A small servo motor in the robot's elbow drives a toothed belt. Design the piece that mounts it on the housing's rear wall and lets a fitter tension the belt.

Datum is the motor's axis, with x pointing away from the driven pulley and y up. The motor has a 60 mm square flange, a 50 mm pilot 3 mm high, and M4 screws on a 70 mm circle at 45°, which come from the motor's side. It hangs through a window in the wall, 66 mm wide and 73 high, centred at y = 4. The wall has M5 threads at x = ±12, y = 47 and −39. Cover bosses, 15 mm across, stand on the wall at x = 28.5, y = 53 and −48.

The motor weighs 1.3 kg, and the belt pulls with up to 150 N. Allow ±1.5 mm of travel along x. 300 a year.

The job is a flat plate that slides. S235, 4 mm thick, is laser cut, tapped in a jig and zinc plated. Four millimetres gives the M4 motor screws nearly six turns of thread, so no nuts are needed behind the belt.

The plate is 62 mm wide and 102 high. It bridges the window from top to bottom and bears on 14.5 mm of wall at each end. Four slots for the M5 screws, each 3 mm longer than wide, run along x and give the ±1.5 mm. Friction under those screws holds far more than 150 N.

A 50.3 mm hole centres the motor by its pilot. It sits 4 mm below the plate's middle, because plate and window are both centred 4 mm above the motor's axis.

The corners are cut off by 18 mm. Square ones would run into the cover's bosses. The tightest corner clears its boss by about 2 mm at mid-travel and 0.9 mm at the outer end. Cut by 17 mm, it would keep only 0.2 mm there: the screws' 0.25 mm of play in their slots could take all of that, and the bosses are cast, so one might strike the plate and hold the cover off the wall.

The model, in OpenSCAD:

```openscad
// J4 motor plate. The origin is the plate's middle, 4 mm above the motor's axis.

$fn = 96;

motor_pilot = 50;
motor_circle = 70;
motor_bolt = 4;
j4_window_rise = 4;
motor_plate_t = 4;
j4_plate = [62, 102];
j4_plate_bolts = [for (i = [-1, 1], j = [-1, 1]) [12 * i, 4 + 43 * j]];
corner = 18;
slot_d = 5.5;       // clearance for M5
slot_travel = 3;
eps = 0.01;

module chamfered_rectangle(size, c) {
    x = size[0] / 2;
    y = size[1] / 2;
    polygon([
        [x, c - y], [x, y - c], [x - c, y], [c - x, y],
        [-x, y - c], [-x, c - y], [c - x, -y], [x - c, -y]
    ]);
}

module slot(travel, d) {
    hull()
        for (i = [-1, 1])
            translate([i * travel / 2, 0])
                circle(d = d);
}

linear_extrude(motor_plate_t)
    difference() {
        chamfered_rectangle(j4_plate, corner);
        translate([0, -j4_window_rise]) {
            circle(motor_pilot / 2 + 0.15);
            for (a = [45 : 90 : 315])
                rotate(a)
                    translate([motor_circle / 2, 0])
                        circle(d = motor_bolt);
            for (p = j4_plate_bolts)
                translate(p)
                    slot(slot_travel, slot_d);
        }
    }
```
